In our walking robot each foot hangs on a beam that runs along it, and two leg bars hold the beam. I need that beam: two per robot, 10,000 a year.

Measure from its middle, with y along it.

- Leg forks straddle it at y ±20.5. Their slots are 2.4 mm wide. The slot's floor is a ridge across the beam, 3.8 mm above the pin's centre in the middle and rising to 5.2 mm at the fork's edges, so that the fork can rock. 3 mm pins pass through fork and beam, and the forks rock ±10.5°.
- The foot is a stiff plastic frame. Its end walls are 2 mm thick, with inner faces at y ±40.5 and a 4.2 mm hole in each, on the beam's axis. The foot rolls ±27° on the beam with little end play.

The beam is pinned to the legs first. The foot goes on afterwards and must come off again with a screwdriver. One foot may carry the whole 4.5 N. Dry rooms.

The forks want a flat strip and the foot wants round ends. A 5 mm mild-steel rod, pressed flat between two dies and then trimmed, gives both from one piece. So long a flat hardly lengthens under the press: the rod's 19.6 mm² spread to nearly 10 mm at 2 mm thick, too high for the forks. A trimming die cuts the edges back to 7.2 mm, and about a fifth of the rod is waste. The flat is 2 mm thick and 7.2 mm high, which leaves 2 mm of steel above and below each 3.2 mm pin hole and 0.2 mm under the slot's floor. Strength doesn't decide: 4.5 N at one end gives about 6 MPa at a pin hole.

Two fixed journals couldn't enter a stiff frame. So only the front end is turned down to a 4 mm journal, 3.8 mm long. The foot is tilted onto it and swung up. The rear end stops at y 40.2 and is tapped M3 for a shoulder screw, whose 4 mm shoulder is the second journal and whose head keeps the foot on.

The 5 mm shoulders can't pass the 4.2 mm holes. Chamfers on the journal and pin holes help pupils find the way in. Nickel plating keeps off rust.

The part in CadQuery (millimetres):

```python
"""Ankle beam. The front end is turned down to a journal, and the rear end is tapped for the heel screw."""

import cadquery as cq

HIP_Y = 20.5  # half the spacing of the two bars of a leg
LEAD_IN = 0.3  # chamfer at the mouth of a bore
FOOT_END_Y = 42.5
FOOT_WALL = 2
BEAM_ROD_D, BEAM_T, BEAM_H = 5, 2, 7.2  # the rod, and the flat that is pressed from it
BEAM_BULGE, BEAM_RUN_OUT = (30, 36.5), (32.5, 35)  # from the middle: where the flat narrows, and where it thickens, to the rod
BEAM_END_D, BEAM_END_Y, BEAM_LEAD = 4, 44, 0.4  # front journal
BEAM_SHOULDER_Y = FOOT_END_Y - FOOT_WALL - 0.3
BEAM_THREAD, BEAM_DRILL = 5.3, 6.1  # M3 in the rear end
PIN_BORE = 3.2
SIDES = (-1, 1)


def front_view(y):
    """A workplane whose sketch reads x and z, and which extrudes toward -y, the front end."""
    return cq.Workplane("XZ", origin=(0, y, 0))


def side_face(side, x):
    """A workplane on that side of a piece, whose sketch reads y (-y for side -1) and z, and which looks outward."""
    return cq.Workplane(cq.Plane(origin=(side * x, 0, 0), xDir=(0, side, 0), normal=(side, 0, 0)))


def tapped(d, pitch, thread, drill):
    """The room of a blind tapped hole that rises from z = 0, with the drill's point."""
    core = (d - pitch) / 2
    return (
        cq.Workplane("XZ")
        .polyline([(0, 0), (d / 2, 0), (d / 2, thread), (core, thread), (core, drill), (0, drill + 0.6 * core)])
        .close()
        .revolve(360, (0, 0, 0), (0, 1, 0))
    )


def pressed_rod(front, rear):
    """A round rod along y, from -front to rear, that is pressed flat in its middle."""
    r, (wide, narrow), (thin, thick) = BEAM_ROD_D / 2, BEAM_BULGE, BEAM_RUN_OUT
    half = (
        cq.Sketch()
        .polygon([
            (0, -front), (r, -front), (r, -narrow), (BEAM_H / 2, -wide),
            (BEAM_H / 2, wide), (r, narrow), (r, rear), (0, rear), (0, -front),
        ])
        .vertices(cq.selectors.BoxSelector((r / 2, -narrow - 0.1, -1), (BEAM_H, narrow + 0.1, 1)))
        .fillet(15)
    )
    rod = cq.Workplane("XY").placeSketch(half).revolve(360, (0, 0, 0), (0, 1, 0))

    # the press tools, whose sloping ends leave a crescent on the rod
    far = thin + 2 * (thick - thin)
    press = (
        cq.Workplane("XY")
        .polyline([(BEAM_T / 2, -thin), (2 * r - BEAM_T / 2, -far), (2 * r - BEAM_T / 2, far), (BEAM_T / 2, thin)])
        .close()
        .extrude(BEAM_H, both=True)
    )
    return rod.cut(press).cut(press.mirror("YZ"))


rod, hole = pressed_rod(BEAM_SHOULDER_Y, BEAM_SHOULDER_Y), tapped(3, 0.5, BEAM_THREAD, BEAM_DRILL)
journal = front_view(-BEAM_SHOULDER_Y).circle(BEAM_END_D / 2).extrude(BEAM_END_Y - BEAM_SHOULDER_Y)
beam = (
    rod.union(journal.faces("<Y").edges().chamfer(BEAM_LEAD))
    .cut(hole.rotate((0, 0, 0), (1, 0, 0), 90).translate((0, BEAM_SHOULDER_Y, 0)))
)
for side in SIDES:  # each face of the flat, at each pin hole
    beam = (
        beam.copyWorkplane(side_face(side, BEAM_T / 2))
        .pushPoints([(k * HIP_Y, 0) for k in SIDES])
        .cskHole(PIN_BORE, PIN_BORE + 2 * LEAD_IN, 90)
    )

result = beam
```
